The top run of a rubber track belt sags unless something holds it up. Two steel hubs in each track do that, and each needs a pair of rollers. That makes eight rollers a year.

The hub is 90 in diameter and turns on its own sealed bearings; the roller must turn with it and slide on from the end. The belt's inner face runs 110 from the hub's axis. Measured along the axis from the middle of the track, the belt's guide teeth occupy 27 to 55 and hang 55 deep. The track's side plate begins at 178.

Each roller carries up to 1.0 kN, when the vehicle is lifted at 3 g. The belt runs at 0.65 m/s at most, in seawater with sand. Keep the weight down, for the vehicle swims.

A load of 1 kN over a wide tread is light work, so plastic will do. Acetal takes up little water, does not rust and weighs 4.5 kg here. It is turned from hollow rod, which saves most of the boring.

The roller is 220 in diameter, as the belt's height asks, and 100 wide. It sits from 60 to 160, which leaves 5 to the guide teeth and 18 to the side plate. Chamfers of 4 keep its edges from cutting the belt.

The bore is 90.2, so it slides over the hub. One M10 set screw holds it, since only the friction of the hub's bearings and seals has to be driven. The thread is in the inner 30 of the wall. Above it an 11 mm hole, 35 deep, lets the key in, and a 25 long screw ends 40 below the tread.

CAD program (OpenSCAD, mm):

```openscad
// Carrier roller. z runs along its axis from the middle of its width, which lies 110 from the middle of the track.

$fn = 96;

eps = 0.01;

CLEAR_10 = 11;
RUN = 0.1;

ROLLER_R = 110;
HUB_D = 90;
RIM_W = 100;
BORE_CHAMFER = 1;
RIM_CHAMFER = 4;
PINCH_D = 10;
PINCH_SINK = 35;

module roller() {
    bore_r = HUB_D / 2 + RUN;
    rotate_extrude($fn = 360)
        polygon([
            [bore_r + BORE_CHAMFER, -RIM_W / 2],
            [ROLLER_R - RIM_CHAMFER, -RIM_W / 2],
            [ROLLER_R, -RIM_W / 2 + RIM_CHAMFER],
            [ROLLER_R, RIM_W / 2 - RIM_CHAMFER],
            [ROLLER_R - RIM_CHAMFER, RIM_W / 2],
            [bore_r + BORE_CHAMFER, RIM_W / 2],
            [bore_r, RIM_W / 2 - BORE_CHAMFER],
            [bore_r, -RIM_W / 2 + BORE_CHAMFER]
        ]);
}

// Blind holes that end in the point of a 118 degree drill.
module drilled(d, depth) {
    rotate_extrude()
        polygon([
            [0, -depth - 0.3 * d],
            [d / 2, -depth],
            [d / 2, eps],
            [0, eps]
        ]);
}

module hole(d, depth) {
    translate([0, 0, -depth])
        cylinder(d = d, h = depth + eps);
}

difference() {
    roller();
    translate([0, ROLLER_R, 0])
        rotate([-90, 0, 0]) {
            drilled(CLEAR_10, PINCH_SINK);
            hole(PINCH_D, ROLLER_R);
        }
}
```
